- Floor part of an electric foot switch; a hinged tread covers it.
- Datum: the middle of the sole.
- Tread: turns 5° down about a 4 mm pin, 30 in front and 9 up. Inside it is 68 × 81. Its ceiling is at 25.5 from 11 behind the middle to the rear, and slopes to 13 at the front.
- Two toes on the tread, 24 to either side at the front, rest on the base at height 2.5.
- Spring: 8.2 inside, 17 left and 18 behind.
- Microswitch: underside at 8, centred 10 right and 14 behind, two screws 27 apart.
- Cable: 5.5 thick, from the rear along the middle. A clamp with screws 14 apart, 29 behind, has its underside at 8 and must resist pulls.
- An 80 kg person may stand on the tread.
- A 62 × 75 pad is stuck underneath.

A body weight on the tread has to go straight to the floor. The base is therefore a tray whose rim, with two cross walls 14 in front of the middle and 7 behind it, is cut to the slope of the pressed tread. Behind the pin they take the load together; in front of it the rim keeps clear.

Injection-moulded ABS of a flame-retardant grade suits a housing with live contacts. It also forms every seat in one shot. The floor is 72 × 85 and 2.5 thick, which sets the height where the toes rest. The tray is 66 × 76 with 2 mm walls, 1 mm inside the tread at each side.

A 7 mm peg centres the spring. Four bosses, with their tops at 8, take tapping screws for switch and clamp. Between the clamp's bosses a tooth 1 mm high leaves 4.5 mm for the 5.5 cable, so it bites. Slides in the mould form the 4.2 pivot holes and the cable's hole.

CAD program (CadQuery, mm):

```python
"""Pedal base."""

import math
import cadquery as cq

TAPPING_PILOT = 2.4
WALL = 2
DRAFT = 1
HOLE_FLOOR = 1.5
WALL_FILLET = 1
ROOT_FILLET = 0.6
PEDAL_W, PEDAL_L, PEDAL_R, PEDAL_FLOOR = 72, 85, 5, 2.5
TRAY_W, TRAY_L, TRAY_H, TRAY_R = 66, 76, 20, 3
PEDAL_SWING = 5
TREAD_FRONT_Z, TREAD_TOP, TREAD_RIDGE_Y, TREAD_RIDGE_R = 15, 27.5, 11, 30
PIVOT_Y = -30
PIVOT_Z = 9
PIVOT_HOLE = 4.2
PEDAL_SPRING_AT, PEDAL_SWITCH_AT, SPRING_PEG_D, SPRING_PEG_BORE, SPRING_PEG_H = (-17, 18), (10, 14), 7, 4.6, 4
PEDAL_BOSS_Z = 8
PEDAL_SWITCH_PITCH = 27
CORD_CLAMP_Y = 29
CORD_CLAMP_PITCH = 14
CORD_TOOTH = (4.5, 1.5, 1)
PEDAL_BOSS_D = 6.5
PEDAL_BOSSES = [(x + side * pitch / 2, y) for (x, y), pitch in ((PEDAL_SWITCH_AT, PEDAL_SWITCH_PITCH), ((0, CORD_CLAMP_Y), CORD_CLAMP_PITCH)) for side in (-1, 1)]
CORD_HOLE = 6
CORD_HOLE_Z = 6
CROSS_WALL_YS, PEDAL_RIB_T = (-14, 7), 1.3  # two walls across the tray bear the pressed tread
UP = (0, 0, 1)
DOWN = (0, 0, -1)


def drafted_boss(d, origin, way, length):
    tip = d / 2 - length * math.tan(math.radians(DRAFT))
    return cq.Workplane(obj=cq.Solid.makeCone(d / 2, tip, length, cq.Vector(*origin), cq.Vector(*way)))


def cored_hole(d, origin, depth):
    """A blind hole of a moulding, left by a drafted pin with a rounded tip."""
    return drafted_boss(d, origin, DOWN, depth).edges("<Z").fillet(ROOT_FILLET)


def rounded_rectangle(width, length, radius):
    return cq.Sketch().rect(width, length).vertices().fillet(radius).reset()


def tread_side(inset):
    """All that lies under the tread's top."""
    slope = (TREAD_TOP - TREAD_FRONT_Z) / (TREAD_RIDGE_Y + PEDAL_L / 2)
    reach, top = PEDAL_L / 2 + 5, TREAD_TOP - inset
    return (
        cq.Workplane("YZ", origin=(-PEDAL_W / 2, 0, 0))
        .polyline([(-reach, -10), (reach, -10), (reach, top), (TREAD_RIDGE_Y, top), (-reach, top - slope * (TREAD_RIDGE_Y + reach))])
        .close()
        .extrude(PEDAL_W)
        .edges(cq.selectors.NearestToPointSelector((0, TREAD_RIDGE_Y, top)))
        .fillet(TREAD_RIDGE_R)
    )


# tray with three pockets
pockets = (
    rounded_rectangle(TRAY_W - 2 * WALL, TRAY_L - 2 * WALL, TRAY_R / 2)
    .push([(0, y) for y in CROSS_WALL_YS])
    .rect(TRAY_W, PEDAL_RIB_T, mode="s")
    .reset()
)
part = (
    cq.Workplane("XY", origin=(0, 0, PEDAL_FLOOR))
    .placeSketch(rounded_rectangle(TRAY_W, TRAY_L, TRAY_R))
    .extrude(TRAY_H, taper=DRAFT)
)
part = (
    part.copyWorkplane(cq.Workplane("XY", origin=(0, 0, PEDAL_FLOOR + TRAY_H)))
    .placeSketch(pockets)
    .cutBlind(-TRAY_H, taper=DRAFT)
)

pressed = tread_side(WALL).rotate((0, PIVOT_Y, PIVOT_Z), (1, PIVOT_Y, PIVOT_Z), -PEDAL_SWING)
part = part.intersect(pressed)  # rim and cross walls stop the tread
part = part.intersect(tread_side(WALL + 0.3))

plate = cq.Workplane("XY").placeSketch(rounded_rectangle(PEDAL_W, PEDAL_L, PEDAL_R)).extrude(PEDAL_FLOOR, taper=DRAFT)
part = part.union(plate)

# inside corners: the feet of all tray walls, and the upright ends of the cross walls
wall_feet = cq.selectors.BoxSelector(
    (-TRAY_W / 2 - 1, -TRAY_L / 2 - 1, PEDAL_FLOOR - 0.1),
    (TRAY_W / 2 + 1, TRAY_L / 2 + 1, PEDAL_FLOOR + 0.1),
    boundingbox=True,
)
cross_wall_ends = cq.selectors.BoxSelector(
    (-TRAY_W / 2, -TRAY_L / 4, PEDAL_FLOOR + 1),
    (TRAY_W / 2, TRAY_L / 4, TREAD_FRONT_Z),
)
part = part.edges(wall_feet + cross_wall_ends).fillet(WALL_FILLET)

part = part.union(drafted_boss(SPRING_PEG_D, (*PEDAL_SPRING_AT, PEDAL_FLOOR), UP, SPRING_PEG_H))
for x, y in PEDAL_BOSSES:
    part = part.union(drafted_boss(PEDAL_BOSS_D, (x, y, PEDAL_FLOOR), UP, PEDAL_BOSS_Z - PEDAL_FLOOR))
tooth = (  # bites into the cable
    cq.Workplane("XY", origin=(0, CORD_CLAMP_Y, PEDAL_FLOOR))
    .slot2D(*CORD_TOOTH[:2])
    .extrude(CORD_TOOTH[2], taper=DRAFT)
)
part = part.union(tooth)

# feet of the peg, bosses and tooth, all in the rear pocket
boss_feet = cq.selectors.BoxSelector(
    (-TRAY_W / 2 + 2 * WALL, CROSS_WALL_YS[1] + PEDAL_RIB_T / 2 + WALL, PEDAL_FLOOR - 0.1),
    (TRAY_W / 2 - 2 * WALL, TRAY_L / 2 - 2 * WALL, PEDAL_FLOOR + 0.1),
    boundingbox=True,
)
part = part.edges(boss_feet).fillet(ROOT_FILLET)

for x, y in PEDAL_BOSSES:
    part = part.cut(cored_hole(TAPPING_PILOT, (x, y, PEDAL_BOSS_Z), PEDAL_BOSS_Z - HOLE_FLOOR))
part = part.cut(cored_hole(SPRING_PEG_BORE, (*PEDAL_SPRING_AT, PEDAL_FLOOR + SPRING_PEG_H), SPRING_PEG_H))

pivot_hole = cq.Workplane("YZ", origin=(-PEDAL_W / 2, PIVOT_Y, PIVOT_Z)).circle(PIVOT_HOLE / 2).extrude(PEDAL_W)
cord_hole = cq.Workplane("XZ", origin=(0, TRAY_L / 2 - 2 * WALL, CORD_HOLE_Z)).circle(CORD_HOLE / 2).extrude(-3 * WALL)

result = part.cut(pivot_hole).cut(cord_hole)
```
